- Carries a drone's battery into its bay and out again, without tools. The pack is secured to it outside the aircraft.
- Datum: bay floor z = 0, bay's front wall y = 0, measured aft; x from the centre line, right positive.
- Bay: 53 mm wide, 30 high, open at the tail. A 12 mm thick soft foam pad sits on the front wall, from z 4.8 to 24.8.
- Lips on both side walls overhang by 1.6 mm at z 6.1, back to y 121, and fade out by 133. Their undersides slope at 45°, down to z 4.5 at the wall.
- Each side wall has an opening from y 140.5 to 148, 4 mm high from the floor.
- Packs: 132 × 43 × 21 to 138 × 47 × 26 mm, 278 g. They get warm.
- A video transmitter's holder bolts to an aft-facing seat at y 152, with two M3 screws 10 apart about x +6, at z 11.5.
- A tail-first knock pulls aft with 60 N; the sled must not let go.
- 30 a year.

Sixty newtons aft must tighten the lock, not open it. Two sprung latches run aft beside the floor, each with a barb that hooks 1.5 mm into the wall's opening. The barb lies outboard of its latch, so a pull bends the latch outward, deeper into the catch. At 30 N the 3 × 2.6 mm latch sees about 24 MPa. Pinching the two tabs at the tail bends it in by 1.5 mm, at a strain of about 0.8 %.

PETG bears that when it bends along the layers, so the sled prints on its floor.

Rails under the lips keep it down, and leave 49.2 mm between them for a 47 mm pack. A tapered nose finds the bay. The tail wall stands 144 mm from the front wall, so a 138 mm pack squeezes the foam to 6 mm and a 132 mm one just touches it.

The floor is 2.8 mm thick, with two windows to save weight. A strap runs in a 1.2 mm recess beneath it. A boss behind the tail wall takes the holder's inserts.

The model, in CadQuery:

```python
"""Battery sled. The pack is strapped to it outside the aircraft and comes out with it. A pull aft turns the barbs deeper into their catches: only a pinch on both tabs frees it.
Drawn in the aircraft's place: the bay's floor is at z = 51 and its front wall at y = 74, with +y forward."""

import cadquery as cq

UP = (True, True, False)


def symmetric(half):
    """A closed outline from its right half."""
    return [*half, *[(-a, b) for a, b in half[::-1]]]


M3_INSERT = 4.0
INSERT_DEPTH = 6
LEAD_IN = 0.4
BODY_Z = 49
BODY_WALL = 2
BODY_FLOOR_Z = BODY_Z + BODY_WALL
BAY_HALF, BAY_END, BAY_PLAY = 26.5, 74, 0.3
BATTERY, BATTERY_R = (45, 136, 24), 3
BUMPER_T, BUMPER_SQUEEZE = 12, 4  # soft foam takes up the pack's length and keeps the sled on its barbs
SLED_T, SLED_HALF, SLED_NOSE, SLED_TAPER = 2.8, BAY_HALF - BAY_PLAY, BAY_END - 1, (3, 12)
RAIL_W, RAIL_Z = 1.6, 57  # the sled's rails run under lips in the bay
BATTERY_Z = BODY_FLOOR_Z + SLED_T
BATTERY_TAIL = BAY_END - BUMPER_T + BUMPER_SQUEEZE - BATTERY[1]
BATTERY_Y = BATTERY_TAIL + BATTERY[1] / 2
STRAP_W = 20
STRAP_Z = BODY_FLOOR_Z + 1.2
TAIL_WALL_T, TAIL_WALL_Z, SLED_TAIL = 3, 66, BATTERY_TAIL - 8
LATCH_T, LATCH_H, LATCH_GAP, LATCH_ROOT, BARB, CATCH_Y, CATCH_L = 3, 2.6, 2.4, -47, 1.5, -74, 7.5
TAB_Y, TAB_L, TAB_Z = -87, 7, 57.4
HOLDER_W = 19
HOLDER_SCREW_PITCH = 10
HOLDER_SCREW_Z = 62.5
VTX_AT = (6, -88.5, 55)

latch_in = SLED_HALF - LATCH_T
floor_half, taper_y = latch_in - LATCH_GAP, SLED_NOSE - SLED_TAPER[1]

# floor, with a tapered nose
windows = (
    cq.Workplane(origin=(0, BATTERY_Y, BODY_FLOOR_Z))
    .rarray(1, 2 * 38, 1, 2)
    .rect(28, 44)
    .extrude(SLED_T)
    .edges("|Z")
    .fillet(6)
)
sled = (
    cq.Workplane(origin=(0, 0, BODY_FLOOR_Z))
    .polyline(symmetric([(floor_half, SLED_TAIL), (floor_half, LATCH_ROOT), (SLED_HALF, LATCH_ROOT), (SLED_HALF, taper_y), (SLED_HALF - SLED_TAPER[0], SLED_NOSE)]))
    .close()
    .extrude(SLED_T)
    .cut(windows)
)

# rails, which rise from the nose
sections = []
for y, drop in ((LATCH_ROOT, 0), (taper_y - SLED_TAPER[1], 0), (taper_y, RAIL_Z - BATTERY_Z)):
    x, z = SLED_HALF - RAIL_W, RAIL_Z - drop
    outline = [(x, BODY_FLOOR_Z), (SLED_HALF, BODY_FLOOR_Z), (SLED_HALF, z - RAIL_W), (x + 0.6, z - 0.6), (x, z - 0.6)]
    sections.append(cq.Wire.makePolygon([cq.Vector(a, y, b) for a, b in outline], close=True))
rail = cq.Workplane(obj=cq.Solid.makeLoft(sections, True))
sled = sled.union(rail).union(rail.mirror("YZ"))

# sprung latches, which bend in under the pack
latch = (
    cq.Workplane(origin=(0, 0, BODY_FLOOR_Z))
    .polyline([
        (latch_in, TAB_Y), (SLED_HALF, TAB_Y), (SLED_HALF, CATCH_Y), (BAY_HALF + BARB, CATCH_Y), (BAY_HALF + BARB, CATCH_Y + 1), (SLED_HALF, CATCH_Y + CATCH_L - 1.5),
        (SLED_HALF, LATCH_ROOT), (latch_in, LATCH_ROOT),
    ])
    .close()
    .extrude(LATCH_H)
)
sled = sled.union(latch).union(latch.mirror("YZ"))

# round roots
sled = sled.cut(
    cq.Workplane(origin=(0, LATCH_ROOT, BODY_FLOOR_Z))
    .rarray(2 * latch_in - LATCH_GAP, 1, 2, 1)
    .circle(LATCH_GAP / 2)
    .extrude(SLED_T)
)

# pinch tabs
sled = sled.union(
    cq.Workplane(origin=(0, TAB_Y + TAB_L / 2, BODY_FLOOR_Z))
    .rarray(2 * SLED_HALF - LATCH_T, 1, 2, 1)
    .rect(LATCH_T, TAB_L)
    .extrude(TAB_Z - BODY_FLOOR_Z)
)

# tail wall, over the latches
sled = sled.union(
    cq.Workplane("XZ", origin=(0, BATTERY_TAIL, 0))
    .polyline(symmetric([(floor_half, BATTERY_Z), (SLED_HALF, BATTERY_Z + SLED_HALF - floor_half), (SLED_HALF, TAIL_WALL_Z)]))
    .close()
    .extrude(TAIL_WALL_T)
)

# boss for the transmitter's holder
sled = sled.union(
    cq.Workplane(origin=(VTX_AT[0], SLED_TAIL, BATTERY_Z))
    .box(HOLDER_W, BATTERY_TAIL - SLED_TAIL, HOLDER_SCREW_Z + 4.5 - BATTERY_Z, centered=(True, False, False))
)

# holes for heat-set inserts, with a lead-in
sled = (
    sled.copyWorkplane(cq.Workplane("XZ", origin=(VTX_AT[0], SLED_TAIL, HOLDER_SCREW_Z)))
    .rarray(HOLDER_SCREW_PITCH, 1, 2, 1)
    .cskHole(M3_INSERT, M3_INSERT + 2 * LEAD_IN, 90, depth=INSERT_DEPTH)
)

# the strap's way under the floor, and its slots
slot = SLED_HALF - RAIL_W - BATTERY[0] / 2 + BATTERY_R
sled = sled.cut(
    cq.Workplane(origin=(0, BATTERY_Y, STRAP_Z - SLED_T))
    .box(2 * (SLED_HALF - RAIL_W), STRAP_W + 1, SLED_T, centered=UP)
).cut(
    cq.Workplane(origin=(0, BATTERY_Y, STRAP_Z))
    .rarray(2 * (SLED_HALF - RAIL_W) - slot, 1, 2, 1)
    .rect(slot, STRAP_W + 1)
    .extrude(SLED_T)
)

result = sled
```
